- Moves two opposed jaws apart to clamp a tool holder, 1 mm each per turn. Distances run from the spindle axis, which crosses the screw's middle.
- Jaw on the key side: M8 x 1, right hand. Jaw on the far side: M6 x 1, left hand, with a recess 7.2 across and 1.5 deep at its mouth.
- The jaws' inner faces travel between 1.5 and 5.9 from the axis.
- A blade 3 thick, centred on the axis, carries the screw in an eye 6.1 wide and 7.2 long. The screw goes in from the key side and must stay in it, yet let both jaws pull alike.
- A 4 mm hex key turns it with 10 Nm.
- Each jaw pushes back with up to 10,000 N.
- Room: 12.9 to each side of the axis. Coolant present. 300 a year.

The eye settles the far end: only an M6 passes 6.1 mm. The key end can't be M6 as well. A 4 mm hexagon is 4.6 over its corners, and an M6 x 1 root is 4.8. An M8 root of 6.8 leaves about 1.1 mm of wall.

The weakest section is the M6 root, 17.9 mm². 10,000 N gives 560 MPa of compression, and half the key torque adds 235 MPa of shear, together about 690 MPa. So it is 42CrMo4, turned and hardened to a yield of 900 MPa or more.

A collar 6.8 across stops on one side of the blade. On the other, a groove 5.2 across takes a snap ring of 0.8 wire, which disappears into the far jaw's recess. Both stand 0.35 off the blade, so the screw floats until the jaws share the load. The screw is 24 long, and the hexagon is 4 deep.

The part in OpenSCAD (millimetres):

```openscad
// Clamp screw.

$fn = 96;
eps = 0.01;

BLADE_T = 3;
SCREW_L = 24;

// right hand
KEY_THREAD_D = 8;
KEY_THREAD_START = SCREW_L / 2;
KEY_THREAD_END = 4;

// left hand
FAR_THREAD_D = 6;
FAR_THREAD_START = -SCREW_L / 2;

COLLAR_AT = BLADE_T / 2 + 0.35;  // the play lets both jaws pull alike, wherever their threads start
COLLAR_D = 6.8;
CHAMFER = 0.6;

SNAP_WIRE = 0.8;
SNAP_GROOVE_ROOT = FAR_THREAD_D - SNAP_WIRE;
SNAP_GROOVE_Z = -COLLAR_AT - SNAP_WIRE / 2;  // its middle
SNAP_GROOVE_WIDTH = SNAP_WIRE + 0.05;

SCREW_OUT = [
    [0, FAR_THREAD_START],
    [FAR_THREAD_D / 2 - CHAMFER, FAR_THREAD_START],
    [FAR_THREAD_D / 2, FAR_THREAD_START + CHAMFER],
    [FAR_THREAD_D / 2, COLLAR_AT],
    [COLLAR_D / 2, COLLAR_AT],
    [COLLAR_D / 2, KEY_THREAD_END],
    [KEY_THREAD_D / 2, KEY_THREAD_END + 0.6],
    [KEY_THREAD_D / 2, KEY_THREAD_START - CHAMFER],
    [KEY_THREAD_D / 2 - CHAMFER, KEY_THREAD_START],
    [0, KEY_THREAD_START]
];

HEX_AF = 4;
HEX_DEPTH = 4;

// pilot of the hexagon
HEX_PILOT_D = 4.1;
HEX_PILOT_DEPTH = 5;
HEX_PILOT_POINT = 140;


module turned() {
    rotate_extrude()
        difference() {
            polygon(SCREW_OUT);
            translate([SNAP_GROOVE_ROOT / 2, SNAP_GROOVE_Z - SNAP_GROOVE_WIDTH / 2])
                square([SNAP_WIRE, SNAP_GROOVE_WIDTH]);
        }
}

// A hole down from z = 0, with its drill point.
module drilled(d, depth, point) {
    rotate_extrude()
        polygon([
            [0, -depth - d / 2 / tan(point / 2)],
            [d / 2, -depth],
            [d / 2, eps],
            [0, eps]
        ]);
}

module hex_socket(across, depth) {
    translate([0, 0, -depth])
        cylinder(r = across / 2 / cos(30), h = depth + eps, $fn = 6);
}


difference() {
    turned();
    translate([0, 0, KEY_THREAD_START]) {
        drilled(HEX_PILOT_D, HEX_PILOT_DEPTH, HEX_PILOT_POINT);
        hex_socket(HEX_AF, HEX_DEPTH);
    }
}
```
